- Work surface of a pipetting machine; holds five carriers and up to four pump modules.
- Datum: middle of the machine's front face; x right, y to the rear.
- Carriers, 3 kg each, sit on ten turned buttons at x 0, ±138, ±276 and y 85, 517. Each button has a 7.96 mm shoulder and an M6 nut below.
- Two bearers, 28 mm wide, run below at y 61 and 495. Their M4 threads are at x 0 and ±276; the side rails have more at x ±413 on the same lines. Screw heads must lie flush.
- Side plates start at y 464, with inner faces at x ±436. Posts stand beyond x ±380 from y 592 back.
- Pump modules at x 59, 139, 219, 299: each needs a 50 mm opening from y 557, and M4 threads at ±33 mm, y 567. From y 587 back, x 22 to 338 stays open.
- An M4 earth stud at x −100, y 640.
- Wiped down daily; 150 a year.

Flatness, hole positions and a wipeable face matter here; strength hardly does. Half a carrier's weight, 15 N, acts at most 24 mm from a bearer's centreline. Over a 138 mm strip of 3 mm sheet that gives 6 × 360 / (138 × 9) = 1.7 MPa.

The flush M4 screws set the thickness. Their countersinks are 2.2 mm deep and would break through a 2 mm sheet.

Laser cutting makes the outline and all openings in one go, without tooling. The button seats are then reamed to 8 mm, as they place the carriers, and the countersinks are made in the same jig. White powder coat gives the wipeable surface. The button seats and the holes for clinch nuts and earth stud are plugged before coating: some 0.08 mm of powder on each wall would close the 0.04 mm of play around the buttons' shoulders. On the underside, a ring 10 mm across around the stud's hole is masked too, so that the earth lead's washer meets bare metal.

The outline steps in around side plates and posts with gaps of 0.4 to 1 mm. Clinch nuts in 5.4 mm holes give the modules their threads, so nobody has to reach below the deck. A 4 mm hole takes the earth stud, and nine plain 7 mm holes complete the plate.

The part in build123d (millimetres):

```python
"""Deck."""

import math
from collections import namedtuple
from functools import cache
from build123d import *

WIDTH = 878
HALF = WIDTH / 2
PLATE_T = 3
X, Y, Z = Vector(1, 0, 0), Vector(0, 1, 0), Vector(0, 0, 1)
SIDES = (-1, 1)
CLEAR = {2: 2.4, 3: 3.4, 4: 4.5, 5: 5.5, 6: 6.6, 8: 9}
CLINCH_HOLE = {3: 4.2, 4: 5.4}
SINK = 2.24  # countersink of ISO 10642, times the thread
FRAME_X = HALF - PLATE_T
BAR_W = 56
BAR_D = 52
INNER_X = FRAME_X - BAR_W
POST_Y = 618
POST_FRONT = POST_Y - BAR_D / 2
BEARER_Y = (61, 495)
GUSSET_Y = 464
GRID = 138
GRIDS = 5
LOCATOR_Y = (85, 517)
LOCATOR_SEAT = 8
DECK_SCREW_X, DECK_CORNER_X, DECK_REAR = (-2 * GRID, 0, 2 * GRID), 413, 656
DECK_HOLES = [(s * x, y) for s in SIDES for x, y in ((316, 184), (312, 198.5), (316, 442.5), (311, 457))] + [(0, 450)]
BAY_X, BAY_W, BAY_FRONT, BAY_TAB, BAY_SCREW, BAY_SCREW_Y = [59 + 80 * k for k in range(4)], 50, 557, 587, 33, 567
DECK_STUD_AT = (-100, 640)
Bore = namedtuple("Bore", "at along d depth tap thread sink ream flat", defaults=(0, 0, 0, 0, False))


def drilled(points, along, d, depth, sink=0, flat=False):
    return [Bore(tuple(p), tuple(along), d, depth, sink=sink, flat=flat) for p in points]


def sunk(points, along, size, depth):
    return drilled(points, along, CLEAR[size], depth, sink=round(SINK * size, 2))


def reamed(points, along, d, depth):
    return [Bore(tuple(p), tuple(along), round(d - 0.22, 1), depth + 0.6, thread=depth, ream=d) for p in points]


def aim(at, way):
    """A place whose z axis points the given way."""
    return Location(Plane(tuple(at), z_dir=tuple(way)))


def outline(*corners):
    """A sketch through corners (u, v), or (u, v, radius) where they are rounded."""
    with BuildSketch() as shape:
        Polygon(*[c[:2] for c in corners], align=None)
        for radius in sorted({c[2] for c in corners if len(c) > 2}):
            fillet([v for v in shape.vertices() if any(c[2:] == (radius,) and math.dist(c[:2], (v.X, v.Y)) < 1e-6 for c in corners)], radius)
    return shape.sketch


def oblong(u0, u1, v0, v1, radius=0):
    return outline(*[(u, v, radius) if radius else (u, v) for u, v in ((u0, v0), (u1, v0), (u1, v1), (u0, v1))])


def discs(d, *centres):
    with BuildSketch() as shape:
        with Locations(*centres or [(0, 0)]):
            Circle(d / 2)
    return shape.sketch


def prism(axis, sketch, start, end, mode=Mode.ADD):
    """Extrudes a sketch in (y, z) along X, in (x, z) along Y, or in (x, y) along Z."""
    plane = Plane.YZ if axis == X else Plane.XZ if axis == Y else Plane.XY
    extrude(Pos(axis * start) * plane.location * sketch, amount=abs(end - start), dir=axis * (1 if end > start else -1), mode=mode)


def cut(axis, sketch, start, end):
    prism(axis, sketch, start, end, Mode.SUBTRACT)


def turned(*corners, mode=Mode.ADD):
    """Revolves an outline in (radius, z) about Z."""
    revolve(Plane.XZ * outline(*corners), Axis.Z, mode=mode)


@cache
def hole_room(d, depth, tap, thread, sink, ream, flat):
    mouth = tap or ream or d
    steps = [(mouth / 2, -thread), (d / 2, -thread)] if thread else []
    top = [(sink / 2, 0), (mouth / 2, (mouth - sink) / 2)] if sink else [(mouth / 2, 0)]
    with BuildPart() as room:
        turned((0, 0), *top, *steps, (d / 2, -depth), (0, -depth - (0 if flat else 0.3 * d)))
    return room.part


def make_holes(holes):
    for kind in dict.fromkeys(h[2:] for h in holes):
        room = hole_room(*kind)
        with Locations(*[aim(h.at, -Vector(h.along)) for h in holes if h[2:] == kind]):
            add(room, mode=Mode.SUBTRACT)


LOCATORS = [(GRID * (k - (GRIDS - 1) / 2), y) for y in LOCATOR_Y for k in range(GRIDS)]
DECK_SCREWS = [(x, y) for y in BEARER_Y for x in (-DECK_CORNER_X, *DECK_SCREW_X, DECK_CORNER_X)]
DECK_BORES = [*sunk([(x, y, PLATE_T) for x, y in DECK_SCREWS], -Z, 4, PLATE_T + 1), *reamed([(x, y, PLATE_T) for x, y in LOCATORS], -Z, LOCATOR_SEAT, PLATE_T + 1)]
BAY_NUTS = [(x + s * BAY_SCREW, BAY_SCREW_Y) for x in BAY_X for s in SIDES]

gusset, post_front = FRAME_X - 0.4, POST_FRONT - 0.4
edge = [(HALF, 1.5, 2), (HALF, GUSSET_Y - 1), (gusset, GUSSET_Y - 1), (gusset, post_front), (INNER_X - 0.4, post_front), (INNER_X - 0.4, DECK_REAR, 3)]
with BuildPart() as part:
    prism(Z, outline(*edge, *[(-c[0], *c[1:]) for c in edge[::-1]]), 0, PLATE_T)
    cut(Z, oblong(BAY_X[0] - 37, BAY_X[-1] + 39, BAY_TAB, DECK_REAR + 9, 3), 0, PLATE_T)
    for x in BAY_X:
        cut(Z, oblong(x - BAY_W / 2, x + BAY_W / 2, BAY_FRONT, BAY_TAB + 9, 3), 0, PLATE_T)
    for room in (discs(7, *DECK_HOLES), discs(CLINCH_HOLE[4], *BAY_NUTS), discs(4, DECK_STUD_AT)):
        cut(Z, room, 0, PLATE_T)
    make_holes(DECK_BORES)

result = part.part
```
